The fitter sets a relief valve's pressure by squeezing its spring from outside. We need the screw that does this, 300 a year. Lengths are from a shoulder in the valve's housing, outward.
- Housing: smooth bore 23 from the shoulder to 17.8. The shoulder's opening is 21.
- Cap: closes the housing from 20 to 38, with an M12x1.5 thread right through. A lock nut 6 thick goes on outside.
- Spring: 20 outside, 48.6 N/mm. It presses outward with 535 N when the screw is at the shoulder.
- Travel: 10 from the shoulder, with a firm stop at both ends. The screw must never come out under pressure.
- Seal: a bought O-ring 19.5 x 2, against return oil of about 3 bar.
- Setting is by hexagon key, with the valve working.
- Dusty hall, 5 to 30 °C.

A piston on the screw's inner end does most of the work. At 22.8 across it can't pass the 21 opening inward or the cap's thread outward, so it stops both ways and stays captive. Between shoulder and cap there is 20; a piston 10 long leaves the 10 of travel.

The O-ring's groove is in the piston's middle, 2.7 wide with a 19.8 floor. That squeezes the 2 mm cord to 1.6. Even fully out, the groove ends at 16.4, inside the smooth bore. The cap's thread guides the screw, so the piston has 0.1 of play a side and can't bind.

One turn moves the spring by 1.5, or 73 N, fine enough to set by hand. The screw is 54 long: at its innermost it stands 16 out of the cap, enough for the 6 mm nut and a grip beyond. The 6 mm key socket is in that end.

Spring and oil put 535 + 125 N on the 9.7 neck, only 9 MPa. Free-cutting steel is therefore enough; it is turned, broached and blackened.

The model, in OpenSCAD:

```openscad
// Adjusting screw.

$fn = 96;

M12F = [12, 1.5];
DRILL_POINT = 140;
LEAD_IN = 0.5;
THREAD_CHAMFER = 1;
THREAD_RELIEF_L = 3;
THREAD_RELIEF_UNDER = 2.3;
PISTON_D = 23;
PISTON_L = 10;
PISTON_GROOVE_D = 19.8;
PISTON_GROOVE_W = 2.7;
ADJUSTER_L = 54;
ADJUSTER_KEY = 6;
PISTON_PLAY = 0.2;  // the cap's thread guides the piston, whose O-ring bears only return pressure
KEY_PILOT_D = 6.1;
KEY_PILOT_L = 8;
eps = 0.01;

function point_length(d, angle = DRILL_POINT) = d / 2 / tan(angle / 2);

// A blind hole from z0 down to z1, and the drill's point beyond.
module drilled(d, z0, z1) {
    rotate_extrude()
        polygon([
            [0, z1 - point_length(d)],
            [d / 2, z1],
            [d / 2, z0 + eps],
            [0, z0 + eps]
        ]);
}

// A hexagon socket, af across flats, from z down by depth.
module key_socket(af, z, depth) {
    translate([0, 0, z - depth])
        cylinder(d = af / cos(30), h = depth + eps, $fn = 6);
}

module body() {
    piston_r = (PISTON_D - PISTON_PLAY) / 2;
    groove_r = PISTON_GROOVE_D / 2;
    relief_r = (M12F[0] - THREAD_RELIEF_UNDER) / 2;
    thread_r = M12F[0] / 2;

    rotate_extrude()
        polygon([
            [0, 0],
            // piston
            [piston_r - LEAD_IN, 0],
            [piston_r, LEAD_IN],
            [piston_r, (PISTON_L - PISTON_GROOVE_W) / 2],
            [groove_r, (PISTON_L - PISTON_GROOVE_W) / 2],
            [groove_r, (PISTON_L + PISTON_GROOVE_W) / 2],
            [piston_r, (PISTON_L + PISTON_GROOVE_W) / 2],
            [piston_r, PISTON_L - LEAD_IN],
            [piston_r - LEAD_IN, PISTON_L],
            // thread relief
            [relief_r, PISTON_L],
            [relief_r, PISTON_L + THREAD_RELIEF_L],
            // thread
            [thread_r, PISTON_L + THREAD_RELIEF_L],
            [thread_r, ADJUSTER_L - THREAD_CHAMFER],
            [thread_r - THREAD_CHAMFER, ADJUSTER_L],
            [0, ADJUSTER_L]
        ]);
}

difference() {
    body();
    drilled(KEY_PILOT_D, ADJUSTER_L, ADJUSTER_L - KEY_PILOT_L);
    key_socket(ADJUSTER_KEY, ADJUSTER_L, ADJUSTER_KEY);
}
```
